This is the outer skin of a simulator cab between its rear wall and the middle of its crew door, two a year, for indoor use. Its outside lies 1,130 mm from the cab's centre plane at 2,500 mm above the floor, curves in to about 840 mm at the floor pan (1,664 mm up) and ends at the roof panel, 450 mm from the centre plane and about 4,000 mm up. Measured forward from the rear wall, an aluminium rib stands inside at 150 mm, the next skin begins at 530 mm, and the 620 x 1,700 mm doorway, with 110 mm corners, is centred there with its sill 1,880 mm up. The door latches on this skin, about 203 mm forward of the rear wall and 2,200 mm up, and a person may fall against the door with about 1 kN.

Half the doorway falls in this panel, which leaves a tall C. The seam at the doorway's middle is useful: the joint to the next skin crosses only the short bands over and under the door; the lower one is 216 mm high.

The surface curves strongly from floor to roof and slightly along the cab, so a fold or a simple roll will not follow it. The blank is laser-cut, formed in a press, and trimmed afterwards, because a doorway cut first would distort as the sheet is drawn. A form for two panels a year is expensive, and I accept that for a door that seals.

I use 3 mm 5052 aluminium, which forms well and welds to rib, pan and wall. Behind the doorway only a 220 mm strip remains. The rib runs up behind this strip and stiffens it, but the latch bears about 50 mm in front of the rib, and there the bare sheet would carry the push alone. With half of the 1 kN on the latch, 25 N m would bend some 150 mm of it to about 110 N/mm2, and beside the rib's weld 5052 yields at about 80. So a 5052 plate, 195 mm along the cab, 150 mm high and 6 mm thick, is bent to the skin's curve, about 1 mm over its height, and welded all round to the strip's outside at the latch's height. It lies 10 mm clear of the rear wall and 15 mm clear of the doorway, because the door's seal presses on the 8 mm of skin next to the opening; this brings the stress under 30 N/mm2.

The part in FreeCAD (millimetres):

```python
"""Latch side skin, on the cab's right: x runs forward, with the rear wall at x = 700; y = 0 is the cab's centre plane, and z = 0 the floor."""

import math
import FreeCAD as App
import Part
from FreeCAD import Vector

SQUARE = (60, 60, 4)
CHORD_Z = 1510
BEARER_BOX = (60, 120, 4)
CAB_ROWS = ((600, 1130, 1590, 3960, 2500), (1300, 1130, 1580, 4050, 2500), (2000, 1100, 1570, 3980, 2500),
            (2500, 1050, 1570, 3860, 2480), (3000, 970, 1590, 3710, 2450), (3500, 840, 1630, 3520, 2400))
CAB_FULLNESS = (4.5, 4)  # above and below the widest line: 2 an ellipse, 6 nearly square
SKIN = 3
CAB_BACK, ROOF_SEAM = 700, 450
PAN_T, PAN_Z = 4, CHORD_Z + SQUARE[0] / 2 + BEARER_BOX[1]
DOOR = (620, 1700, 110)
DOOR_AT = (1230, 2730)
LATCH_PLATE, LATCH_PLATE_T, LATCH_PLATE_AT = (195, 150, 15), 6, (807.5, 2200)  # welded on outside, where the latch bears in front of the rib; clear of the door's seal


def cab_row(x):
    """The cab's row at x, on curves through CAB_ROWS that never overshoot them."""
    rates = [[(v - u) / (b[0] - a[0]) for u, v in zip(a, b)] for a, b in zip(CAB_ROWS, CAB_ROWS[1:])]
    slopes = [rates[0], *([2 * p * q / (p + q) if p * q > 0 else 0 for p, q in zip(a, b)] for a, b in zip(rates, rates[1:])), rates[-1]]
    k = min(max(sum(row[0] <= x for row in CAB_ROWS) - 1, 0), len(rates) - 1)
    h = CAB_ROWS[k + 1][0] - CAB_ROWS[k][0]
    t = (x - CAB_ROWS[k][0]) / h
    return [(1 + 2 * t) * (1 - t) ** 2 * a + t * (1 - t) ** 2 * h * p + t * t * (3 - 2 * t) * b + t * t * (t - 1) * h * q
            for a, b, p, q in zip(CAB_ROWS[k], CAB_ROWS[k + 1], slopes[k], slopes[k + 1])]


def skin_point(x, angle):
    _, half, bottom, top, mid = cab_row(x)
    c, s = math.cos(math.radians(angle)), math.sin(math.radians(angle))
    n = CAB_FULLNESS[s < 0]
    r = (abs(c) ** n + abs(s) ** n) ** (-1 / n)
    return Vector(x, half * r * c, mid + r * s * (top - mid if s > 0 else mid - bottom))


def skin_normal(x, angle):
    normal = (skin_point(x, angle + 0.1) - skin_point(x, angle - 0.1)).cross(skin_point(x + 1, angle) - skin_point(x - 1, angle))
    normal.normalize()
    return normal


def cab_outline(x, depth):
    """The closed section at x, so far inside the outer skin."""
    points = []
    for angle in range(-90, 270, 6):
        normal = skin_normal(x, angle)
        points.append(skin_point(x, angle) - Vector(0, normal.y, normal.z) * (depth / (1 - normal.x**2)))
    curve = Part.BSplineCurve()
    curve.interpolate(Points=points, PeriodicFlag=True, Parameters=[float(i) for i in range(len(points) + 1)])
    return Part.Wire([curve.toShape()])


def cab_body(depth):
    first, last, count = CAB_ROWS[0][0], CAB_ROWS[-1][0], 12
    outlines = [cab_outline(first + (last - first) * k / count, depth) for k in range(count + 1)]
    return Part.makeLoft(outlines, True, False, False, 8)


PAN_TOP = PAN_Z + PAN_T
CAB_TOP, CAB_SIDE = 4200, 1300  # clear of the skin


def box_corners(at, size):
    return [(at[0] + i * size[0] / 2, at[1] + j * size[1] / 2) for i, j in ((-1, -1), (1, -1), (1, 1), (-1, 1))]


def prism(corners, radius, y0, y1):
    """An (x, z) outline run across the cab from y0 to y1."""
    points = [Vector(x, y0, z) for x, z in corners]
    room = Part.Face(Part.makePolygon(points + points[:1])).extrude(Vector(0, y1 - y0, 0))
    if radius:
        room = room.makeFillet(radius, [e for e in room.Edges if e.BoundBox.YLength > 1])
    return room


LATCH_ZONE = ((CAB_BACK, PAN_TOP), (DOOR_AT[0], PAN_TOP), (DOOR_AT[0], CAB_TOP), (CAB_BACK, CAB_TOP))
DOORWAY = (box_corners(DOOR_AT, DOOR), DOOR[2])
y0 = -CAB_SIDE
y1 = -ROOF_SEAM

# it reaches into the cab's body, which is hollowed out below
latch_plate = cab_body(-LATCH_PLATE_T).common(prism(box_corners(LATCH_PLATE_AT, LATCH_PLATE), LATCH_PLATE[2], y0, y0 + 300))

piece = cab_body(0).common(prism(LATCH_ZONE, 0, y0, y1))
piece = piece.fuse(latch_plate).removeSplitter()
piece = piece.cut(cab_body(SKIN))
piece = piece.cut(prism(*DOORWAY, y0, y1))

result = piece.removeSplitter()
Part.show(result)
```
